A racing quadcopter carries an action camera on its roof, and this mount holds it. The datum is the middle of the four mounting screws.

- M3 x 10 button screws, heads 5.7 mm across, at (±21, ±15) mm. At least 5 mm of each must reach below the 2 mm roof plate.
- The camera weighs 130 g; its body is 44.9 mm high and 24.6 mm deep. It looks forward and 25 degrees up, and goes in and out by hand without loose fasteners.
- Its lens needs a clear opening of 30 x 31 mm, centred 15.5 mm to one side, and a guard around it.
- On the other side, the button on top and the small display in front stay free.
- It pulls with 10 N at full thrust. In a crash the mount should give, not break.
- 500 a year.

A camera that goes in by hand, stays put and survives crashes calls for an elastic mount, so this is TPU. Its band measures 24.5 x 44.6 mm inside, 0.1 and 0.3 mm less than the camera, and grips by stretching. The walls are 2 mm, or 1.6 mm where a panel is sunk into the back, with 2.7 mm above and below.

A loop with a 30.5 x 32 mm window stands forward around the lens. Notches free the button and the display.

Moulding at 500 a year gives the same grip each time. The mould's halves part along the middle and form the band; one slide shapes the lens loop and another the base. The wedge that sets the 25 degrees would be a thick lump that sinks as it cools, so three pockets core it from below, leaving side walls and ribs of about 2 mm. The pockets run straight down from the band's underside. If they leaned 25 degrees with the band, the wedge's front would stay up to 6 mm thick and still sink, and one slide couldn't draw both them and the upright screw slots. Upright, they leave a front wall of 2 mm at the wedge's foot and 3 mm at the band.

The base is 3.2 mm thick, sunk to 2.4 mm under the screw heads, so 5.6 mm of screw reaches below the roof. The screw holes are slots that run inward.

The model, in CadQuery:

```python
"""Cradle."""

import cadquery as cq
from math import atan2, cos, degrees, radians, sin, tan

CORNERS = [(1, 1), (-1, 1), (1, -1), (-1, -1)]  # the four screws: rear right, front right, rear left, front left
FRONT_X = -73.7
MIDDLE_X = 31.7
POST_Y = 15
DRAFT = 0.5
CRADLE_BAY, LOOP_WINDOW, BAY_CORNER = (24.5, 44.6), (30.5, 32), 2  # the band grips a GoPro Hero 5 to 7 (24.6 x 44.9), and the loop stretches over its lens
CRADLE_SPAN = -MIDDLE_X - FRONT_X
CRADLE_TILT, CRADLE_HEEL, CRADLE_WIDE, CRADLE_HIGH, CRADLE_WALL = 25, (9.2, 0, 3.8), 28.6, 50, 2
CRADLE_DEEP = CRADLE_BAY[0] + 2 * CRADLE_WALL
CRADLE_ROOF = (CRADLE_HIGH - CRADLE_BAY[1]) / 2
CRADLE_BASE, CRADLE_ROUND, CRADLE_SEAT, CRADLE_SPOT, FOOT_SLOT = 3.2, 0.9, 2.4, 6, (5, 3.3)
CRADLE_EDGE = [(-17.5, 0, 0), (-17.5, 6, 4), (-25.3, 12, 3), (-25.3, 19, 4), (-18, 19, 4), (-12.5, 14.3, 3), (12.5, 14.3, 3), (18, 19, 4),
               (25.3, 19, 4), (25.3, 12, 3), (20.5, 7, 4), (20.5, 0, 0)]
WEDGE_FOOT, WEDGE_TOP, WEDGE_BLEND = -8.3, (-9.5, 13.5), 3
WEDGE_POCKETS, WEDGE_POCKET, WEDGE_RIB = 3, (14, 6.8), 2  # it is cored out from below
LOOP_Y, LOOP_SIZE, LOOP_FRONT, LENS_Y = -16.25, (37.5, 39), 33, -15.5
LOOP_CORNERS, LOOP_ROUND = (11, 9, 13, 9), 1.2  # the upper inboard corner runs out into the roof
LIP_Y, LIP_DEEP = -25, 3
BUTTON_NOTCH_Y, BUTTON_NOTCH, SCREEN_NOTCH, BACK_PANEL = 7.5, (13.5, 16), 23, (20, 36, 0.4)


def outline(corners):
    """A polygon whose corners (x, y, radius) are rounded."""
    points = [corner[:2] for corner in corners]
    sketch = cq.Sketch().polygon(points + points[:1])
    for x, y, radius in corners:
        if radius:
            sketch = sketch.reset().vertices(cq.NearestToPointSelector((x, y, 0))).fillet(radius)
    return sketch.reset()


def both_sides(half):
    """A half outline and its mirror image about the x axis."""
    return [c for c in half if c[1] or c[2]] + [(x, -y, r) for x, y, r in reversed(half) if y]


def cradle_planes():
    """The cradle's side, back and top, tilted about its heel."""
    c, s = cos(radians(CRADLE_TILT)), sin(radians(CRADLE_TILT))
    forward, up, heel = cq.Vector(-c, 0, s), cq.Vector(s, 0, c), cq.Vector(*CRADLE_HEEL)
    return cq.Plane(heel, forward, (0, 1, 0)), cq.Plane(heel, (0, -1, 0), forward), cq.Plane(heel + up * CRADLE_HIGH, (0, 1, 0), up)


def loop_outline(y, top, size, rounding):
    """The outside or the window of the lens loop, drawn on the cradle's back."""
    wide, high = size
    corners = [(wide / 2 - y, top - high), (wide / 2 - y, top), (-wide / 2 - y, top), (-wide / 2 - y, top - high)]
    return outline([(*corner, radius * rounding) for corner, radius in zip(corners, LOOP_CORNERS)])


def cradle_wedge():
    """What carries the band, from the side; it blends into the base fore and aft."""
    heel_x, _, heel_z = CRADLE_HEEL
    on_back = lambda z: (heel_x + (z - heel_z) * tan(radians(CRADLE_TILT)), z)
    fore, aft = WEDGE_FOOT - 2 * WEDGE_BLEND, heel_x + 2 * WEDGE_BLEND
    return outline([(fore, 0, 0), (aft, 0, 0), (aft, CRADLE_BASE, 0), (*on_back(CRADLE_BASE), WEDGE_BLEND), (*on_back(WEDGE_TOP[1]), 0), (*WEDGE_TOP, 0),
                    (WEDGE_FOOT, CRADLE_BASE, WEDGE_BLEND), (fore, CRADLE_BASE, 0)])


def foot_slots():
    """They run inward from the four screws."""
    long, wide = FOOT_SLOT
    slots = cq.Sketch()
    for sx, sy in CORNERS:
        screw = cq.Location((sx * CRADLE_SPAN / 2, sy * POST_Y, 0), (0, 0, 1), degrees(atan2(-sy, -sx)))
        slots = slots.push([screw * cq.Location((long / 2, 0, 0))]).slot(long, wide)
    return slots.reset()


side, back, top = cradle_planes()
inner_front = CRADLE_DEEP - CRADLE_WALL

cradle = (
    cq.Workplane()
    .placeSketch(outline(both_sides(CRADLE_EDGE)))
    .extrude(CRADLE_BASE)
    .faces(">Z")
    .edges()
    .fillet(CRADLE_ROUND)
)
wedge = cq.Workplane("XZ", origin=(0, CRADLE_WIDE / 2, 0)).placeSketch(cradle_wedge()).extrude(CRADLE_WIDE)
cradle = cradle.union(wedge)

# Upright pockets, drawn by the same slide as the screw slots; the band closes them at the top
pocket_outlines = (
    cq.Sketch()
    .rarray(1, WEDGE_POCKET[1] + WEDGE_RIB, 1, WEDGE_POCKETS)
    .rect(*WEDGE_POCKET)
    .reset()
    .vertices()
    .fillet(1)
    .reset()
)
pockets = (
    cq.Workplane(origin=(WEDGE_FOOT + CRADLE_WALL + WEDGE_POCKET[0] / 2, 0, 0))
    .placeSketch(pocket_outlines)
    .extrude(WEDGE_TOP[1] + 1, taper=DRAFT)
)
cradle = cradle.cut(pockets)

# The band round the camera
band = (
    cq.Workplane(side)
    .box(CRADLE_DEEP, CRADLE_HIGH, CRADLE_WIDE, centered=(False, False, True))
    .edges("|Y")
    .fillet(CRADLE_WALL + 0.5)
)
bay = (
    cq.Workplane(side)
    .center(CRADLE_DEEP / 2, CRADLE_HIGH / 2)
    .box(*CRADLE_BAY, 2 * CRADLE_WIDE)
    .edges("|Y")
    .fillet(BAY_CORNER)
)
cradle = cradle.union(band).cut(bay)

# The loop round its lens, and the lip that ties it to the roof
loop = (
    cq.Workplane(back)
    .workplane(offset=inner_front)
    .placeSketch(loop_outline(LOOP_Y, CRADLE_HIGH, LOOP_SIZE, 1))
    .extrude(LOOP_FRONT - inner_front)
    .faces(cq.selectors.DirectionMinMaxSelector(back.zDir))
    .edges()
    .fillet(LOOP_ROUND)
)
lip = (
    cq.Workplane(top)
    .placeSketch(outline([(LIP_Y - 1, inner_front + 1, 0), (LIP_Y + 1, inner_front - LIP_DEEP, 2), (-CRADLE_WIDE / 2, inner_front - LIP_DEEP, 2),
                          (-CRADLE_WIDE / 2, CRADLE_DEEP / 2, 0), (0, CRADLE_DEEP / 2, 0), (0, inner_front + 1, 0)]))
    .extrude(-CRADLE_ROOF)
)
cradle = cradle.union(loop).union(lip)

screen_notch = (
    cq.Sketch()
    .push([(-CRADLE_WIDE / 2, CRADLE_HIGH / 2)])
    .rect(CRADLE_WIDE - 2 * BUTTON_NOTCH_Y + 2, SCREEN_NOTCH)
    .reset()
    .vertices()
    .fillet(3)
    .reset()
)
windows = (
    cq.Workplane(back)
    .workplane(offset=inner_front - 1)
    .placeSketch(loop_outline(LENS_Y, CRADLE_HIGH - CRADLE_ROOF - 0.4, LOOP_WINDOW, 0.5), screen_notch)
    .extrude(CRADLE_DEEP)
)
cradle = cradle.cut(windows)

# The notch for its shutter button, and the sunk panel behind its screen
button_notch = (
    cq.Workplane(top)
    .workplane(offset=1)
    .center(0, CRADLE_DEEP / 2)
    .placeSketch(outline(both_sides([(BUTTON_NOTCH_Y, BUTTON_NOTCH[0] / 2, 3.5), (CRADLE_WIDE / 2 + 1, BUTTON_NOTCH[1] / 2, 0)])))
    .extrude(-CRADLE_ROOF - 2)
)
panel_outline = (
    cq.Sketch()
    .push([(0, CRADLE_HIGH / 2 - 2)])
    .rect(*BACK_PANEL[:2])
    .reset()
    .vertices()
    .fillet(1.5)
    .reset()
)
panel = cq.Workplane(back).placeSketch(panel_outline).extrude(BACK_PANEL[2])
cradle = cradle.cut(button_notch).cut(panel)

spots = (
    cq.Workplane(origin=(0, 0, CRADLE_SEAT))
    .rarray(CRADLE_SPAN, 2 * POST_Y, 2, 2)
    .circle(CRADLE_SPOT / 2)
    .extrude(CRADLE_BASE)
)
slots = cq.Workplane().placeSketch(foot_slots()).extrude(CRADLE_BASE + 1)
cradle = cradle.cut(spots).cut(slots)

result = cradle
```
